Between a cart's frame and the slewing ring of a powered wheel box sits a plate that must hold the ring's outer race and limit the box's swing to 25° each way. Its datum is the swivel axis, with x toward the cart's middle: the frame offers two flat pads, 40 mm wide, along y = -112 and y = 112, with M12 threads at x = -88 and 88; the race, 180 mm in outside diameter with eight M8 screws on a 160 mm circle that enter 12 mm, has its upper face 13.5 mm below the pads; the inner race's eight M8 screws, on a 98 mm circle, go in from above through the plate; and a 20 mm pin on the box rises at x = 108. Up to 11 kN comes up through the race, and the works needs 60 plates a year.

The race needs a flat, centred seat and the pads need a stiff bridge, so I laser-cut a plate from S235, 239 x 268 x 15 mm, and mill a seat 1.5 mm deep and 180.1 mm across in its underside. That leaves the 13.5 mm between race and pads, and enough thread for the M8 screws.

Each pad takes 5.5 kN, 32 mm outside the screw circle: 176 N m, or about 24 MPa in a section of 239 x 13.5 mm. The weakest section lies across the swivel axis, where the opening and the slot leave 94 mm. With the load spread round the screw circle, each half of it acts 51 mm from that section, so the moment is 5.5 kN x (112 - 51) mm, or 336 N m. That makes about 118 MPa even if the race gave no help, half the yield point of S235.

The stop costs no extra piece. A 23 mm wide arc slot on a 108 mm radius gives the pin 1.5 mm of play, and its ends meet the pin at 25°. The plate reaches x = 134, which leaves 14.5 mm outside the slot.

Four 13.5 mm holes pass the M12 screws, four of 6.6 mm hold the plate for milling, and the middle is open, 122 mm wide.

The model, in build123d:

```python
"""Fixed swivel plate."""

import math
from build123d import *

DECK_T = 6
DECK_TOP = 445
DECK_UNDER = DECK_TOP - DECK_T
BEAM_H = 100
BEAM_BOTTOM = DECK_UNDER - BEAM_H
PAD_T = 19
PAD_X, PAD_Y = 88, 112  # the M12 screws in the frame's pads
BOX_TOP = 266
RING_OD = 180
RING_H = 42
OUTER_PCD = 160
RING_SCREWS = 8
SEAT_DEPTH = 1.5
PILOT_PLAY = 0.1
SWIVEL = 25
PIN_D = 20
PIN_X = 108
PIN_PLAY = 1.5
RING_Z = BOX_TOP - SEAT_DEPTH
PLATE_Z = RING_Z + RING_H - SEAT_DEPTH
PAD_Z = BEAM_BOTTOM - PAD_T
FIXED_EDGES = (-105, 134)
PLATE_Y = 134
PLATE_HOLE = 122
FIXTURE_HOLE, FIXTURE_PITCH = 6.6, (140, 150)  # they hold a swivel plate for milling
FIXED_T = PAD_Z - PLATE_Z
UP = (Align.CENTER, Align.CENTER, Align.MIN)


def grid(width, height, x=0.0, y=0.0):
    """The four corners of a hole pattern."""
    return [(x + a * width / 2, y + b * height / 2) for a in (-1, 1) for b in (-1, 1)]


def circle_of(pcd, count, start):
    return [(pcd / 2 * math.cos(math.radians(start + 360 * k / count)), pcd / 2 * math.sin(math.radians(start + 360 * k / count))) for k in range(count)]


def ring_holes(pcd):
    return circle_of(pcd, RING_SCREWS, 180 / RING_SCREWS)


PAD_HOLES = grid(2 * PAD_X, 2 * PAD_Y)
FIXTURE_HOLES = grid(*FIXTURE_PITCH)


def holes(points, d):
    """Round holes in the sketch that is being drawn."""
    with Locations(*points):
        Circle(d / 2, mode=Mode.SUBTRACT)


def swivel_plate(edges, t):
    """With the outer race's seat and pilot underneath"""
    arc = SWIVEL - math.degrees(PIN_PLAY / PIN_X)
    with BuildPart() as plate:
        with BuildSketch() as outline:
            with Locations((sum(edges) / 2, 0)):
                Rectangle(edges[1] - edges[0], 2 * PLATE_Y)
            chamfer(outline.vertices(), 5)
            holes([(0, 0)], PLATE_HOLE)
            holes(ring_holes(OUTER_PCD), 8)
            holes(FIXTURE_HOLES, FIXTURE_HOLE)
            SlotArc(CenterArc((0, 0), PIN_X, -arc, 2 * arc), PIN_D + 2 * PIN_PLAY, mode=Mode.SUBTRACT)  # its ends are the swivel's stops
        extrude(amount=t)
        Cylinder((RING_OD + PILOT_PLAY) / 2, SEAT_DEPTH, align=UP, mode=Mode.SUBTRACT)
    return plate.part


with BuildPart() as plate:
    add(swivel_plate(FIXED_EDGES, FIXED_T))
    with Locations(*PAD_HOLES):
        Cylinder(13.5 / 2, FIXED_T, align=UP, mode=Mode.SUBTRACT)

result = plate.part
```
